- Rear half of a toy robot's upper arm; a front half closes it on a flat seam and carries the same outline.
- Datum: elbow axis on the forearm's end face; x toward the body, y back, z up the axis; seam at y = 0.
- Shoulder: a ball seat of 25.2 mm radius in the trunk, centred at x 31.7, z 28.3. The swing axis leaves it along (0.76, 0.64, 0.14).
- Drive: a 9 mm square on that axis, from 19.6 back to 15.4 mm from the centre; slips at 0.42 N m. A trunk bulkhead stands square to the axis, 20 mm from the centre.
- End of swing: a trunk rib 25.2 to 30 mm from the centre, met in the seam along (-0.18, 0, 0.98).
- Elbow: forearm wall 2.7 mm thick with an 18.3 mm hole; ±30° by hand against a 2.2 mm rib behind the wall, which at mid-travel bars 85° to 101° from x toward y, with an 18 x 1.5 mm O-ring for drag.
- Loads: 90 N short pull along the forearm; 4 N m against the trunk rib.
- 100,000 a year.

The 90 N pull passes 31.7 mm from the ball's centre, so the shoulder sees 2.9 N m. A full 50 mm drum spreads that over the seat. The half is moulded in ABS with 2 mm walls.

The swing axis leans into this half, so the whole drive socket fits here: a 9.1 mm square through a pad thickened to 3.2 mm. Half of a 7 mm lug stands on the seam and reaches 30 mm. At 4 N m the whole lug takes 145 N, and its root needs a test.

At the elbow an 18 mm journal ends in a 23 mm flange, 3.5 mm thick. A notch of about 76° in it gives the 60° of travel past the rib. A floor and two ribs stiffen the journal against bending.

Two screw towers cross the seam and cup the front half's bosses. Two arcs of rebate in the drum's rim take the front's tongues, so that the screws don't carry the shear.

The part in CadQuery (millimetres):

```python
"""Right upper arm back. The left one is drawn, with x away from the body, and mirrored at the end."""

import math
import cadquery as cq

WALL = 2.0
PLAY = 0.2
SKIN_DRAFT = 1.5
FLAT_DRAFT = 0.7
ARCH_STEPS = 12
SCREW_HOLE = 2.8
TOWER_D = 8.0
WELL_D = 5.4
TOWER_FLOOR = 1.8
TOWER_CUP = 1.2
NECK_R, FLANGE_R, STOP_THICK, RING_GAP = 9.0, 11.5, 2.2, 1.0  # moulded journals; a soft, greased O-ring 18 x 1.5 drags in RING_GAP
SHOULDER_Z = 278
BALL_X, BALL_R, BALL_FLAT, BALL_PAD = 82, 25, 19.6, 3.2  # the upper arm's pivot drum
LUG_D = 7
LUG_REACH = 30
CROWN_AF = 9
ELBOW, PITCH, SPLAY, TWIST, ELBOW_TURN, ELBOW_STOP = (110, 11, 248), 19.5, 8, 8, 30, 5.3
UPPER_ARM = [(-15.5, -2, 16, -2, 15.5, 15.5, 2), (-15.5, 2.5, 16, 8, 15.3, 15.5, 2), (-16.5, 6, 13.5, 17.5, 14, 15.5, 2.1), (-19.5, 9.5, 4.5, 28.5, 12.5, 15.5, 2.1), (-24, 13, -7, 37.5, 11.5, 15.5, 2.1),
             (-31, 17, -18, 43.5, 11, 15, 2.1)]
UPPER_ARM_SCREWS = [(-1, 11, 3), (-28, 31, 10)]
ELBOW_WALL, ELBOW_FLANGE = 2.7, 3.5  # the forearm's end wall, and the journal's flange behind it
ELBOW_RIBS, ELBOW_RIB_TOP = (-3.5, 3.5), 4.5  # the journal has a floor, and ribs tie it to the upper arm's wall
DRUM_LAPS, LAP_HIGH = [(35, 135), (205, 295)], 1.5  # between these angles the drum's halves are stepped into each other
FRONT = cq.Plane.named("XZ")  # the seam; the back half lies at negative heights


def slope(degrees):
    return math.tan(math.radians(degrees))


def polar(r, degrees):
    return r * math.cos(math.radians(degrees)), r * math.sin(math.radians(degrees))


def turned(plane, profile, at=(0, 0), arc=(37, 397)):
    """A profile (radius, height) revolved about the plane's normal through at."""
    return (
        cq.Workplane(plane)
        .transformed(rotate=(0, 0, arc[0]), offset=(at[0], at[1], 0))
        .transformed(rotate=(90, 0, 0))
        .polyline(profile)
        .close()
        .revolve(arc[1] - arc[0], (0, 0, 0), (0, 1, 0))
    )


def post(plane, at, d, tip, root, draft=0.6):
    """A boss, peg or hole of diameter d at its tip, which widens toward its root."""
    return turned(plane, [(0, tip), (d / 2, tip), (d / 2 + abs(root - tip) * slope(draft), root), (0, root)], at)


def blade(x, z0, z1, thick, tip, root):
    """An upright rib from z0 to z1, of that thickness at its tip."""
    wider = 2 * abs(root - tip) * slope(0.6)
    return (
        cq.Workplane(FRONT)
        .workplane(offset=tip)
        .center(x, (z0 + z1) / 2)
        .rect(thick, z1 - z0)
        .workplane(offset=root - tip)
        .rect(thick + wider, z1 - z0 + wider)
        .loft(ruled=True)
    )


def beyond(plane, height):
    """All that lies past a height."""
    return cq.Workplane(plane).workplane(offset=height).rect(1200, 1200).extrude(400)


def ended(shape, z, inset=0.0):
    """A half body, cut off by a drafted flat that faces down."""
    return shape.cut(beyond(cq.Plane((0, 0, z), (1, 0, 0), (0, slope(FLAT_DRAFT), -1)), -inset))


def half(shape, inset=0.0):
    """What lies behind the seam; a room runs a little past it."""
    return shape.cut(beyond(FRONT, 0.3 if inset else 0))


def even(rows, count):
    """Rows at even steps, on curves that pass through the given ones and never overshoot them."""
    steps = [math.hypot(b[0] - a[0], max(abs(v - u) for u, v in zip(a[1:4], b[1:4]))) for a, b in zip(rows, rows[1:])]
    rates = [[(v - u) / h for u, v in zip(a, b)] for a, b, h in zip(rows, rows[1:], steps)]
    slopes = [rates[0], *([2 * p * q / (p + q) if p * q > 0 else 0 for p, q in zip(a, b)] for a, b in zip(rates, rates[1:])), rates[-1]]
    out = []
    for i in range(count):
        s, k = i * sum(steps) / (count - 1), 0
        while k < len(steps) - 1 and s > steps[k]:
            s, k = s - steps[k], k + 1
        t, h = s / steps[k], steps[k]
        out.append([(1 + 2 * t) * (1 - t) ** 2 * a + t * (1 - t) ** 2 * h * p + t * t * (3 - 2 * t) * b + t * t * (t - 1) * h * q
                    for a, b, p, q in zip(rows[k], rows[k + 1], slopes[k], slopes[k + 1])])
    return [out[0], *([(u + 4 * v + w) / 6 for u, v, w in zip(*three)] for three in zip(out, out[1:], out[2:])), out[-1]]


def arch(wide, high, n):
    """Points on half a section, from rim to rim over the crown, and one more past each rim. n: 2 is an ellipse, 3 is full."""
    rays = [(u, v, (abs(u) ** n + abs(v) ** n) ** (-1 / n)) for u, v in (polar(1, 1.5 * k) for k in range(121))]
    fine = [(wide / 2 + wide / 2 * u * r, high * v * r) for u, v, r in rays]
    run, points = [0], []
    for p, q in zip(fine, fine[1:]):
        run.append(run[-1] + math.dist(p, q))
    for k in range(ARCH_STEPS + 1):
        at = run[-1] * k / ARCH_STEPS
        i = min(sum(d <= at for d in run) - 1, 119)
        points.append([u + (v - u) * (at - run[i]) / (run[i + 1] - run[i]) for u, v in zip(fine[i], fine[i + 1])])
    past = [(a, -h) for a, h in (points[1], points[-2])]
    return [past[0], *points, past[1]]


def near(items, k):
    return items[max(k - 1, 0)], items[min(k + 1, len(items) - 1)]


def set_in(grid, inset, draft=0.0):
    """Sections of points (u, v, height over the seam), set in from their skin by inset, and by a draft as they rise. The first and the last stay flat."""
    net = []
    for k, section in enumerate(grid):
        before, after = near(grid, k)
        outs = [(near(section, j)[1] - near(section, j)[0]).cross(after[j] - before[j]).normalized() for j in range(len(section))]
        points = [p - out * inset - cq.Vector(out.x, out.y, 0) * (slope(draft) * p.z) for p, out in zip(section, outs)]
        if k in (0, len(grid) - 1):
            square = (section[1] - section[-2]).cross(cq.Vector(0, 0, 1)).normalized()
            level = sum(p.dot(square) for p in points) / len(points)
            points = [p + square * (level - p.dot(square)) for p in points]
        net.append(points)
    return net


def lofted(grid, inset):
    """The back half of a smooth body through sections that need not be parallel."""
    wires = []
    for section in set_in(grid, inset, SKIN_DRAFT):
        points = [FRONT.toWorldCoords((p.x, p.y, -p.z)) for p in section]
        edge = cq.Edge.makeSpline(points, parameters=list(range(len(points))))
        wires.append(cq.Wire.assembleEdges([edge, cq.Edge.makeLine(edge.endPoint(), edge.startPoint())]))
    return half(cq.Workplane(obj=cq.Solid.makeLoft(wires)), inset)


def bent_hull(rows, inset=0.0, count=13):
    """The same round a bend. Each row runs from a point on the inner rim to one on the outer, and has its back, front and fullness."""
    grid = []
    for v1, u1, v0, u0, high, n in even([(*r[3::-1], r[4], r[6]) for r in rows], count):
        wide = math.hypot(u1 - u0, v1 - v0)
        grid.append([cq.Vector(u1 + (u0 - u1) * a / wide, v1 + (v0 - v1) * a / wide, h) for a, h in arch(wide, high, n)])
    return lofted(grid, inset)


def screw_posts(screws, root):
    """The towers, from their cups to that height."""
    return [post(FRONT, s[:2], TOWER_D, s[2] + TOWER_CUP, root) for s in screws]


def screw_holes(screws):
    """Wells with a locating cup in the towers."""
    holes, r = [], WELL_D / 2
    for u, v, j in screws:
        floor = j - TOWER_FLOOR
        holes.append(turned(FRONT, [(0, j + 1.5), (r + 0.1, j + 1.5), (r, j), (SCREW_HOLE / 2, j), (SCREW_HOLE / 2, floor), (r, floor),
                                    (r + 70 * slope(0.6), floor - 70), (0, floor - 70)], (u, v)))
    return holes


def stop_blade(offset):
    """A stop rib that stands offset from a journal's middle: the angles between which it bars the flange."""
    inner, outer = offset - STOP_THICK / 2, offset + STOP_THICK / 2
    tip = math.sqrt((NECK_R + 0.4) ** 2 - inner ** 2)
    return sorted([math.degrees(math.asin(inner / FLANGE_R)), math.degrees(math.atan(outer / tip))])


def journal(plane, foot, thick, notch, inset=0.0):
    """A hollow journal on a wall's face. Its flange lies behind the next shell's wall; notch: the angles between which the flange is cut away for a stop."""
    r = NECK_R
    if inset:
        return post(plane, (0, 0), 2 * (r - inset), -WALL - 1, foot + thick + 1, 0)
    flange = turned(plane, [(r - 1, foot - 0.05), (FLANGE_R, foot + 0.12), (FLANGE_R, foot + thick - 0.2), (r - 1, foot + thick - 0.05)], arc=(notch[1], notch[0] + 360))
    return turned(plane, [(0, -1), (r, -1), (r, foot + thick), (0, foot + thick + 0.5)]).union(flange)


BALL_AT = cq.Vector(BALL_X, 0, SHOULDER_Z)
FOREARM_PLACE = cq.Plane.named("XY", ELBOW).rotated((-PITCH, 0, 0)).rotated((0, -SPLAY, 0))
ROOT = FOREARM_PLACE.toLocalCoords(BALL_AT)
ARM_SEAM = math.degrees(math.atan2(-ROOT.y, -ROOT.x))  # the upper arm's seam holds the elbow's axis and the middle of the drum
UPPER_ARM_PLACE = FOREARM_PLACE.rotated((0, 0, ARM_SEAM))
LUG_UP = cq.Vector(1, 0, 0).cross(UPPER_ARM_PLACE.yDir).normalized()  # the lug stands on that seam, square to the shoulders' axis
DRUM_AT = UPPER_ARM_PLACE.toLocalCoords(BALL_AT)
DRUM = cq.Plane(
    DRUM_AT,
    UPPER_ARM_PLACE.toLocalCoords(BALL_AT + LUG_UP) - DRUM_AT,
    UPPER_ARM_PLACE.toLocalCoords(BALL_AT - cq.Vector(1, 0, 0)) - DRUM_AT,
)  # at the drum's middle; its u runs to the lug, its heights to the crown, the drive's 9 mm square
ELBOW_FACE, ELBOW_END = cq.Plane((0, 0, RING_GAP), (1, 0, 0), (0, 0, -1)), -ELBOW_WALL - PLAY - ELBOW_FLANGE


def upper_arm_skin(inset=0.0):
    low, high = stop_blade(ELBOW_STOP)
    stop = ARM_SEAM - TWIST - 90
    limb = ended(bent_hull(UPPER_ARM, inset), RING_GAP, inset)
    ball = cq.Workplane(cq.Plane(DRUM_AT, DRUM.xDir, (0, 1, 0))).transformed(rotate=(0, 0, 200)).sphere(BALL_R - inset)
    drum = half(ball, inset).cut(beyond(DRUM, BALL_FLAT - BALL_PAD * inset / WALL))
    notch = (stop - high - ELBOW_TURN, stop - low + ELBOW_TURN)
    elbow = half(journal(ELBOW_FACE, RING_GAP + ELBOW_WALL + PLAY, ELBOW_FLANGE, notch, inset), inset)
    if inset:
        elbow = ended(elbow, ELBOW_END, inset)
    return limb.union(drum).union(elbow)


def drum_laps(play):
    """The rebates in the back half for the front half's tongues."""
    inner, outer, tip = BALL_R - WALL - 0.05 - 5 * play, BALL_R - WALL / 2 - 0.05 + play, -LAP_HIGH - 2 * play
    profile = [(inner, 2), (outer, 2), (outer, 0), (outer - 0.05, tip), (inner + 0.05, tip)]
    return [turned(FRONT, profile, (DRUM_AT.x, DRUM_AT.z), arc=(start - 3 * play, end + 3 * play)) for start, end in DRUM_LAPS]


def crown_socket():
    wide = CROWN_AF + PLAY / 2
    return cq.Workplane(DRUM).workplane(offset=BALL_FLAT - BALL_PAD - 0.1).rect(wide, wide).extrude(BALL_PAD + 0.2)


def make_left_upper_arm_back():
    lug = turned(cq.Plane(DRUM_AT, DRUM.zDir, DRUM.xDir), [(0, BALL_R - 1.5), (LUG_D / 2, BALL_R - 1.5), (LUG_D / 2, LUG_REACH), (0, LUG_REACH + 0.2)])
    room = upper_arm_skin(WALL)
    for tower in screw_posts(UPPER_ARM_SCREWS, -55):
        room = room.cut(tower)
    for x in ELBOW_RIBS:
        room = room.cut(blade(x, ELBOW_END, ELBOW_RIB_TOP, 1.2, 1, -20))

    arm = upper_arm_skin().union(half(lug)).cut(room)
    for tower in screw_posts(UPPER_ARM_SCREWS, -0.5):
        arm = arm.union(tower)
    for tool in [crown_socket(), *drum_laps(PLAY / 2), *screw_holes(UPPER_ARM_SCREWS)]:
        arm = arm.cut(tool)
    return arm


result = make_left_upper_arm_back().mirror("YZ")
```
